- Upper pivot of a freezer door that swings through 120° many times a day.
- It is held in a steel bracket 5 mm thick with a reamed 12 mm hole, and must neither turn nor drop out. Datum: the bracket's upper face.
- Below, it runs in a plastic bush in the door. The bore starts 12 mm under the datum at 12.5 mm diameter and narrows to 12.0 mm at 35 mm down.
- Above, it locates the edge of a 0.8 mm sheet cover that has a 16.5 mm hole and is lowered over it.
- Side load up to 200 N, from the door's weight and a person leaning on it.
- The door is hung by lowering bracket and pin together into the bush.
- Kitchen steam and cleaning agents; no regreasing.
- 6,000 a year, two to a cabinet.

A round part with a shoulder at 6,000 a year is turned from bar in one chucking. I chose 304 stainless, because plating would wear off in the bush.

The shank is 11.8 mm across and reaches 36 mm down, right through the bush. That leaves about 0.2 mm of play near the narrow end of the bore. The seat under the head is knurled to 12.06 mm, so it presses into the 12 mm hole and can't turn. The head, 16 mm across and 3 mm high, stops the pin from dropping and stands up through the cover's hole with 0.5 mm of play.

If the bush bears only at its foot, the lever is 28.5 mm: 200 x 28.5 / 161 = 35 MPa, so strength isn't the limit. A 2.5 mm taper at the tip finds the bush when the door is hung.

CAD program (CadQuery, mm):

```python
"""Hinge pin."""

import cadquery as cq

PLATE = 5
PIN_D = 12
PIN_L = 36
PIN_HEAD = (16, 3)
PIN_FIT = 0.06

PIN = [(PIN_D / 2 - 1.5, -PIN_L), (PIN_D / 2 - 0.1, 2.5 - PIN_L), (PIN_D / 2 - 0.1, -PLATE - 1), ((PIN_D + PIN_FIT) / 2, -PLATE),
       ((PIN_D + PIN_FIT) / 2, 0), (PIN_HEAD[0] / 2, 0), (PIN_HEAD[0] / 2, PIN_HEAD[1])]

result = (
    cq.Workplane("XZ")
    .polyline([(0, -PIN_L), *PIN, (0, PIN_HEAD[1])])
    .close()
    .revolve(360, (0, 0, 0), (0, 1, 0))
)
```
